This marker tells a small robot that it has reached the top of a charging base's entry ramp.

- The base is white and printed in 0.2 mm layers. It can have a recess of whole layers for the marker, and tyres must roll across without a step.
- Robots come through an opening from x = 37 to x = 105 mm, closed at x = 105 by a fence. Left of x = 37 the deck continues. The marker must cover the opening, with a little beyond its open side.
- Two reflective sensors, 18.2 mm apart across the robot, look down at it. Each sees a patch 3.4 mm across the robot and 1.4 mm along it.
- Both must read dark together, even when the robot arrives 20 degrees askew.
- Two are needed a year, for indoor use.

Matt black self-adhesive PET film reads dark against white plastic and needs no separate glue. At 0.2 mm it fills a recess one layer deep, so the tyres meet no step.

The width follows from the skewed approach. At 20 degrees one sensor leads the other by 18.2 × sin 20° = 6.2 mm, and the patch that each sees adds about 2.1 mm. That makes 8.3 mm, so the stripe is 9 mm wide.

Its length of 73.8 mm runs from x = 31, which is 6 mm beyond the opening, to 0.2 mm short of the fence. It is laser cut from sheet, with corners of 0.5 mm radius.

The part in build123d (millimetres):

```python
"""Entry stripe, centred on the origin, with its underside at z = 0. On the base its left end lies at x = 31."""

from build123d import *

LANE_W, WALL = 30, 5
LANE_PITCH = LANE_W + WALL
BASE_W = 3 * LANE_PITCH + WALL
LAYER = 0.2  # of the print
FILM_T, FILM_PLAY = LAYER, 0.2
STRIPE_X = 31
STRIPE_W = 9
STRIPE_L = BASE_W - WALL - FILM_PLAY - STRIPE_X
length = STRIPE_L
width = STRIPE_W
thickness = FILM_T
corner = 0.5

with BuildPart() as sheet:
    with BuildSketch():
        RectangleRounded(length, width, corner)
    extrude(amount=thickness)

result = sheet.part
```
